Eight cables enter a robot's base from the rear and must turn up into the hollow centre of its turning axis. This part guides them. Datum: the turning axis at the underside of the base's deck; x to the rear, z up.

- Cables: four of Ø10, three of Ø6.5 and one of Ø8. They only slide by a few millimetres here, as the axis turns. They are made to work in bends of 7.5 diameters.
- Above: a Ø62 bore in the deck; a fixed sleeve's rim begins at z = 10.
- Bolt heads on a Ø140 circle hang down to z = −12.
- A floor cover lies at z = −46.
- Fixing: two M5 threads, 12 deep, at x = 84, y = ±31.
- Keep within 40 mm to either side. Leave the space beyond x = 125 free for a loose bow of cable.
- Edges must not cut the jackets.
- 200 a year.

Two closed ways round a tight bend would need cores or a split mould, so the duct is laser-sintered in PA12 in one piece.

Eight cables side by side would not pass the Ø62 bore. They lie in two decks of four, each way 46 × 11 mm with 2 mm walls. The quarter turn has a middle radius of 37 mm, which gives 30.5 mm in the inner deck and 43.5 mm in the outer. That is too tight for a Ø10 cable at work: about three diameters, where it is made for 7.5, or 75 mm. A quarter turn of 75 mm does not fit into the 56 mm between the floor cover and the sleeve's rim. The cables only slide through the bend by a few millimetres, but that length is flexed each time. The thinner cables, in the outer deck, are bent too tightly as well: 7.5 diameters are 60 mm for Ø8 and 49 mm for Ø6.5, and they get 43.5 mm. Before the duct is made, all eight cables must therefore be of types whose makers allow a smaller radius for such small movements: 30 mm for Ø10, and 40 mm for Ø8 and Ø6.5.

The level run lies between z = −15 and −43, so it clears the bolt heads and the floor cover by 3 mm each. The upper mouth ends at z = 8, inside the bore and 2 mm below the sleeve's rim. The rear mouth ends at x = 110. Both mouths are rounded by 0.8 mm for the jackets.

Two posts 20 mm long, joined by a bridge, reach up to the M5 threads. The bridge rises to z = −13, and its front edge passes under the nearest bolt head with 1 mm to spare.

The part in CadQuery (millimetres):

```python
"""Harness duct. Here z counts from the base's foot: the deck's underside, the brief's datum, lies at z = 53."""

import cadquery as cq

M5_CLEAR = 5.5
GUIDE_WALL = 2

DECK_UNDER = 53
DUCT_Z = 24
DUCT_R = 37
DUCT_END = 110
DUCT_WAY = (11, 46)
DECK_PITCH = DUCT_WAY[0] + GUIDE_WALL
DUCT_POSTS, DUCT_POST_H = [(84, -31), (84, 31)], 20


def square(w, h, r):
    return cq.Sketch().rect(w, h).vertices().fillet(r)


def run(*sections):
    """The sections carried straight to the duct's end and round the bend."""
    start = cq.Workplane("YZ", origin=(DUCT_R, 0, DUCT_Z))
    straight = start.placeSketch(*sections).extrude(DUCT_END - DUCT_R)
    bend = start.placeSketch(*sections).revolve(90, (0, DUCT_R), (1, DUCT_R))
    return straight.union(bend)


def make_harness_duct():
    high, wide = DUCT_WAY
    seat = DECK_UNDER - DUCT_POST_H
    outside = square(wide + 2 * GUIDE_WALL, 2 * DECK_PITCH + GUIDE_WALL, 5)
    way = square(wide, high, 5)
    ways = [way.moved(cq.Location(cq.Vector(0, v, 0))) for v in (-DECK_PITCH / 2, DECK_PITCH / 2)]
    (x, left), (_, right) = DUCT_POSTS

    bar = cq.Workplane("XY", origin=(x, 0, seat)).box(12, right - left, 7, centered=(True, True, False))
    posts = cq.Workplane("XY", origin=(0, 0, seat)).pushPoints(DUCT_POSTS).circle(6).extrude(DUCT_POST_H)
    duct = run(outside).union(bar).union(posts).cut(run(*ways))

    mouths = duct.faces(">X").vals() + duct.faces(">Z").vals()
    duct = duct.newObject(
        [edge for mouth in mouths for wire in mouth.innerWires() for edge in wire.Edges()]
    ).fillet(0.8)

    holes = (
        cq.Workplane("XY", origin=(0, 0, seat))
        .pushPoints(DUCT_POSTS)
        .circle(M5_CLEAR / 2)
        .extrude(DUCT_POST_H)
    )
    return duct.cut(holes)


result = make_harness_duct()
```
